Three of these carry a wall cabinet's door and stop it at 110°. Datum: the hinge pin's axis.

- Cabinet: flange face 10.5 mm behind; outer face of a raised lip 12 mm inboard, its edge level with the axis. Two M4 screws come through the lip, 18 mm apart, 5 mm behind the axis.
- Pin: 5 mm, knurled to 5.08 mm over 6 mm; it must grip here.
- Door: inner face 4.5 mm in front. Its 2 mm rim starts 4.5 mm outboard and reaches 5.5 mm behind. A 30 mm knuckle sits above or below.
- Door gasket: 10 mm wide, centred on the 1.5 mm lip, which it must meet undisturbed.

A door forced with 55 N at 590 mm presses its rim on this part 6.7 mm from the axis: 55 x 590 / 6.7 / 3 = 1.6 kN each, by estimate. The door may be hung on either side. Indoors; 3,000 a year.

The door's rim has to swing through the space between pin and cabinet, so the leaf is an arm that reaches over a hollow. Investment casting gives that hollow directly; only the pin's bore and two M4 threads are cut afterwards. The steel is 42CrMo4, zinc-plated.

The rim's outer corner sweeps a radius of 8.5 mm, and the hollow has 9 mm. At 110° the rim meets the arm's flat underside. The forced door then bends the leaf with 55 N x 590 mm / 3 = 10.8 N m. At the corner above the hollow, 30 mm long and 3.3 mm thick, that is about 200 MPa.

The eye has a radius of 4.1 mm and clears the door by 0.4 mm. Its 5.03 mm bore lets the plain pin slide and grips the knurl. Beside the lip the arm drops to the lip's level, or it would hold the gasket off.

The leaf is 4.5 mm thick at the screws. Both its ends are alike, so turned end for end it fits the other side.

The model, in OpenSCAD:

```openscad
// Hinge leaf.

$fn = 96;

M4 = 4;
WIDTH = 600;
BODY_D = 273;
SHEET = 1.5;
FRAME = 22;
OPEN_U = WIDTH / 2 - FRAME;
DOOR_SIZE = [596, 990];
DOOR_SHEET = 2;
DOOR_RIM = 12;
DOOR_W = 290;
DOOR_IN_W = DOOR_W - DOOR_SHEET;
DOOR_SWING = 110;
KNUCKLE_D = 9;
KNUCKLE_L = 30;
HINGE_PIN_D = 5;
HINGE_U = DOOR_SIZE[0] / 2 - DOOR_SHEET - KNUCKLE_D / 2;
HINGE_W = DOOR_IN_W - KNUCKLE_D / 2;
LEAF_SCREW_PITCH = 18;
LEAF_SCREW_W = 278.5;
// from the pin
LEAF_EYE = KNUCKLE_D / 2 - 0.4;
LEAF_LIP = OPEN_U + SHEET - HINGE_U;
LEAF_FLANGE = BODY_D - HINGE_W;
LEAF_BORE = HINGE_PIN_D + 0.03;
LEAF_SCREWS = [for (s = [1, -1]) [s * LEAF_SCREW_PITCH / 2, LEAF_SCREW_W - HINGE_W]];
eps = 0.01;

// The arc that rounds corner b between its neighbours a and c.
function fillet(a, b, c, r, n = 16) =
    let (
        u = (a - b) / norm(a - b),
        v = (c - b) / norm(c - b),
        half = acos(u * v) / 2,
        centre = b + (u + v) / norm(u + v) * r / sin(half),
        start = b + u * r / tan(half) - centre,
        from = atan2(start[1], start[0]),
        turn = sign(cross(b - a, c - b)) * (180 - 2 * half)
    )
    [for (i = [0 : n]) centre + r * [cos(from + turn * i / n), sin(from + turn * i / n)]];

module dots(places, d) {
    for (p = places)
        translate(p) circle(d = d);
}

// About the pin's axis. It sits in the corner of lip and flange; the door's rim
// swings through its hollow and stops under its arm.
module leaf_casting() {
    rim = [KNUCKLE_D / 2, DOOR_W - DOOR_RIM - HINGE_W];
    lip = LEAF_LIP;
    flange = LEAF_FLANGE;
    stop = rim[1] * cos(DOOR_SWING) - rim[0] * sin(DOOR_SWING);
    swept = norm(rim + [DOOR_SHEET, 0]);

    top = [0, LEAF_EYE];
    shoulder = [lip + 6.5, LEAF_EYE];
    foot = [lip + 3, 0.4];
    edge = [lip, 0];

    module hollow() {
        offset(r = 1.2) offset(delta = -1.2)
            intersection() {
                circle(swept + 0.5);
                translate([lip, flange]) square([-2 * lip, stop - flange]);
            }
    }

    rotate([90, 0, 0])
        linear_extrude(KNUCKLE_L, center = true) {
            difference() {
                polygon(concat(
                    [top],
                    fillet(top, shoulder, foot, 2),
                    fillet(shoulder, foot, edge, 2),
                    [edge, [lip, flange + SHEET], [lip + SHEET, flange], [0, flange]]
                ));
                hollow();
            }
            circle(LEAF_EYE);
        }
}

difference() {
    leaf_casting();
    rotate([90, 0, 0])
        cylinder(d = LEAF_BORE, h = KNUCKLE_L + 2 * eps, center = true);
    translate([LEAF_LIP - eps, 0, 0])
        rotate([90, 0, 90])
            linear_extrude(-LEAF_LIP - LEAF_EYE + eps)
                dots(LEAF_SCREWS, M4);
}
```
